Two of these hold a tall mirror upright on a vanity desk, 1,200 a year. Heights are from the top of the mirror's plinth.

- A wooden block on the mirror, 40 wide, spans +18 to +298. It has pilots for 4 mm screws at +50 and +260.
- The desk's back has M6 nuts at -123 and -76, and ends at -160. Its face is in one plane with the block's.
- The M6 bolt heads are 14.5 mm across and are tightened from behind.
- The mirror may be pushed or pulled with 200 N at +765. The two share it, but at a corner of the mirror one takes up to 273 N.
- A cover with slots 42 wide, up to +302, must draw off backwards over the part.
- An 8.4 mm mains cord hangs behind the desk. The part must keep the wall at least 25 mm away.
- Dry bedroom; seen only from behind.

Bending at the upper bolt sets the section: 100 N x 841 mm = 84 N·m. A flat steel strip 40 x 3 mm has a section modulus of about 60 mm³ and would yield at once. Two flanges 30 mm deep raise it to about 1,200 mm³ through the bolt hole, and the stress falls to 70 MPa in S235. With 273 N on one channel it is 191 MPa, still below the 235 MPa yield.

The flanges point at the wall. They touch it first and hold it 30 mm off for the cord, and the flat web lies on desk and block. At 40 mm wide, the channel passes through the cover's slots. It is 436 long, from -156 to +280.

The blank is laser-cut from 3 mm sheet, bent twice and powder-coated. The holes lie on the web's centreline, clear of the bends: 5 mm for the wood screws and 8 mm for M6, so mirror and desk need not line up exactly. The flanges' corners are rounded to 10 mm.

The model, in CadQuery:

```python
"""Rear support. A channel. Its web (z = 0) lies on the block and on the desk's back; x is the height."""

import cadquery as cq

SUPPORT_W = 40
SUPPORT_D = 30
SUPPORT_T = 3.04
SUPPORT_R = 3.5
SUPPORT_CORNER = 10
SUPPORT_UP, SUPPORT_DOWN = 280, -156
UPPER_SCREWS, LOWER_BOLTS, UPPER_HOLE, LOWER_HOLE = (50, 260), (-123, -76), 5, 8

length = SUPPORT_UP - SUPPORT_DOWN
inside = (
    cq.Workplane("XY", origin=(SUPPORT_DOWN, 0, SUPPORT_T))
    .box(length, SUPPORT_W - 2 * SUPPORT_T, SUPPORT_D - SUPPORT_T, centered=(False, True, False))
    .edges("|X and <Z")
    .fillet(SUPPORT_R)
)
support = (
    cq.Workplane("XY", origin=(SUPPORT_DOWN, 0, 0))
    .box(length, SUPPORT_W, SUPPORT_D, centered=(False, True, False))
    .edges("|X and <Z")
    .fillet(SUPPORT_R + SUPPORT_T)
    .cut(inside)
    .edges("|Y and >Z")
    .fillet(SUPPORT_CORNER)
)
for heights, d in ((UPPER_SCREWS, UPPER_HOLE), (LOWER_BOLTS, LOWER_HOLE)):
    support = (
        support.copyWorkplane(cq.Workplane("XY", origin=(0, 0, SUPPORT_D)))
        .pushPoints([(h, 0) for h in heights])
        .hole(d)
    )

result = support
```
